A driverless carrier reads tags in the floor. This piece holds the tag reader in an opening of the vehicle's steel base plate. Datum: the reader's centre, rearward positive.

- Reader: body 70 x 56 mm with 6 mm corners, 120 g. Two ears rest on this piece, with M4 screws at ±43 mm across; their underside is 13 mm above the reader's face.
- The face must be level with the underside of the base plate, which is 3 mm thick.
- No metal sheet within 30 mm of the reader's body. The base plate's opening ends 58 mm behind the centre.
- Fixing: two M4 studs stand up from the base plate at ±40 mm across, 76 mm back.
- Castors sweep the space from 70 mm out on either side.
- One per vehicle, 120 a year, dry indoor use.

The metal-free zone rules out a sheet-metal bracket, so this is a plastic frame. Acetal is stiff enough and takes a thread. The thickness follows from the heights: 13 mm from ear to face, less 3 mm of base plate, leaves 10 mm. That also gives the M4 ear screws a useful depth, so they go into tapped holes without nuts.

The plate is 110 x 128 mm and reaches back over the opening's edge to the two studs. The reader hangs 58 mm in front of that edge. With 1.2 N on two side bars 19.5 mm wide, it sags about 0.01 mm. At 55 mm half width the plate stays 15 mm clear of the castors.

A 71 x 57 mm opening lets the reader drop through with 0.5 mm a side. The outline is laser cut; the holes are drilled, and two are tapped.

CAD program (build123d, mm):

```python
"""Reader plate. A plastic frame that the tag reader hangs through."""

from build123d import *

READER_PLATE = (110, 128)
READER_PLATE_T = 10
READER_PLATE_BACK = 26
READER_PLATE_SCREWS, READER_STUD_BACK = 80, 76
READER_W = 70
READER_L = 56
READER_SCREWS = 86
FREE = {3: 3.4, 4: 4.5, 5: 5.5, 6: 6.6, 8: 9}  # clearance holes


def pair(apart, x=0, y=0):
    return [(x - apart / 2, y), (x + apart / 2, y)]


with BuildPart() as plate:
    with BuildSketch():
        with Locations((0, READER_PLATE_BACK)):
            RectangleRounded(*READER_PLATE, 6)
        RectangleRounded(READER_W + 1, READER_L + 1, 6, mode=Mode.SUBTRACT)
    extrude(amount=READER_PLATE_T)
    with Locations(*pair(READER_PLATE_SCREWS, y=READER_STUD_BACK)):
        Hole(FREE[4] / 2)
    with Locations(*pair(READER_SCREWS)):
        Hole(4 / 2)

result = plate.part
```
